- Two of these grip the fixed outer race of a turntable's ball bearing, one from above and one from below.
- Datum: the turntable's axis.
- Outer race: 95 outside, 88 inside, 10 wide.
- The spline of the servo below centres the turntable. It may stand 0.55 off the middle of the screw circle, and the outer race follows it.
- Inner race: 82 outside. It turns and must not be touched.
- A disc of Ø82 turns in the same plane as each ring. The upper disc may stand 0.2 off the turntable's axis on its own screws.
- Four M3 screws on a Ø99.5 circle pass outside the race into standoffs 4.7 across flats, which carry the lower ring.
- For repairs, a servo whose corners reach 38.5 from the axis comes up through the lower ring.
- Load: 1.3 N m of tilt from the arm above.
- 2,000 a year, for indoor use.

The bore has to miss everything that turns and still hold the race. At 84 mm it leaves 1 mm round the 82 mm disc and inner race, covers the outer race's whole face from 88 to 95 mm, and lets the servo's corners, on a 77 mm circle, pass. With the spline 0.55 mm off and the ring 0.2 mm off on its screws, 0.25 mm is still left round the lower disc, but only 0.05 mm round the upper one, which is too little for laser-cut parts. Before the screws are tightened, the upper ring must therefore be pushed outwards where the gap is narrowest; its play on the screws then makes that gap 0.45 mm.

The outside is 110 mm. That puts 3.5 mm of metal outside each 3.4 mm screw hole, and the standoffs bear on their full faces.

The load is small: 1.3 N m across the 99.5 mm screw circle is 13 N on a screw. The screws' own pull is greater, and it bends the ring, since they stand 2.25 mm outside the race, or 2.8 mm on one side if the race is 0.55 mm off, with nothing between the rings there. Tightened to 0.2 N m, with thread lock, an M3 screw pulls about 330 N. At 2.8 mm that is 920 N mm on a strip some 10 mm wide and 2 mm thick, or 140 MPa, against a yield of at least 160 MPa. A flat ring of 2 mm 5052-H32 aluminium, laser-cut and anodised, is therefore enough if the screws are held to 0.2 N m; 1 N m, common for a steel M3 screw, would bend it for good.

Nothing in the ring locates the race sideways, so the race can follow the spline before the screws are tightened. Both faces are alike, so one part serves above and below.

The part in build123d (millimetres):

```python
"""Clamp ring."""

from math import cos, radians, sin
from build123d import *

SHEET = 2
M3 = 3
M3_HOLE = 3.4
RING_D = 110
RING_BORE = 84
RACE_D = 95
RACE_PLAY = 0.75  # from the race to each screw: the servo's spline may stand 0.55 off, and the outer race follows it until the screws are tightened
OUTER_PCD = RACE_D + M3 + 2 * RACE_PLAY


def polar(r, angle):
    return r * cos(radians(angle)), r * sin(radians(angle))


def four(pcd, start=0):
    """Four places on a circle."""
    return [polar(pcd / 2, start + 90 * k) for k in range(4)]


def holes(places, d):
    """Round holes in the sketch that is being drawn."""
    with Locations(*places):
        Circle(d / 2, mode=Mode.SUBTRACT)


with BuildPart() as ring:
    with BuildSketch():
        Circle(RING_D / 2)
        holes([(0, 0)], RING_BORE)
        holes(four(OUTER_PCD), M3_HOLE)
    extrude(amount=SHEET)

result = ring.part
```
